- A row of six closes the open front of a mower deck. Grass pushes them aside; stones must not fly out.
- Each hangs on a steel rod, 8 mm in diameter, and swings freely. The rod's axis is the datum.
- Pitch along the rod: 92.5 mm, with a 4 mm spacer between neighbours.
- The blades' circle passes 118 mm behind the rod and 38 mm below it.
- At the lowest cutting height the ground is 68 mm below the rod.
- Must fall back by its own weight.
- Wet grass, sand, thrown stones.
- 1,800 a year.

Weight closes the flap and stones strike it, so it is steel: 2 mm S235, laser-cut, with the eye curled from the same sheet. A separate hinge tube would need a weld on each of 1,800 pieces.

The flap is 88 wide. With the 4 mm spacer that leaves 0.5 mm of play in the pitch, so it swings without binding and no wide gap opens. It hangs 67 mm below the rod, which is 29 mm below the blades and still 1 mm above flat ground at the lowest cut.

If grass pushes it back until it lies level, its edge is 67 mm behind the rod. The blades are 118 behind, so 51 mm remain and it cannot reach them.

As drawn, the row does not keep stones in: nothing stops a flap from swinging outward, and its weight alone is not enough. Lifting its 130 g level takes 0.03 J, and a 5 g stone at 30 m/s that strikes 50 mm below the rod gives it over 0.1 J. Before it is made, the deck needs a stop, which is asked of its designer: a 3 mm steel strip welded along the deck's front edge above the whole row, reaching down to 14 mm below the rod's axis and 8 mm ahead of it. The flap's front face lies 6.3 mm ahead of the axis, so upright it clears the strip by 1.7 mm, and it is stopped about 7 degrees further out. The flaps then give only inward, so the deck must be raised before the mower backs.

The eye has an 8.6 bore on the 8 mm rod, loose enough for some sand. It wraps 290 degrees. The mouth left open is about 2 mm wide, so the rod cannot slip out. The lower corners are rounded to 5 mm. It is powder coated.

The part in CadQuery (millimetres):

```python
"""Flap. Hangs from its curled eye, which lies round the x axis."""

import cadquery as cq

THIN = 2
FLAP_ROD_D = 8
FLAP_PITCH = 92.5
FLAP_GAP = 4.5
FLAP_DROP = 67
FLAP_CURL = 290

FLAP_W, FLAP_EYE = FLAP_PITCH - FLAP_GAP, FLAP_ROD_D / 2 + 0.3

plate = (
    cq.Workplane("XZ", origin=(0, -FLAP_EYE, 0))
    .center(0, -FLAP_DROP / 2)
    .rect(FLAP_W, FLAP_DROP)
    .extrude(THIN)
    .edges("|Y")
    .edges("<Z")
    .fillet(5)
)

curl = (
    cq.Workplane("XY")
    .moveTo(0, -FLAP_EYE - THIN / 2)
    .rect(FLAP_W, THIN)
    .revolve(FLAP_CURL, (0, 0, 0), (-1, 0, 0))
)

result = plate.union(curl)
```
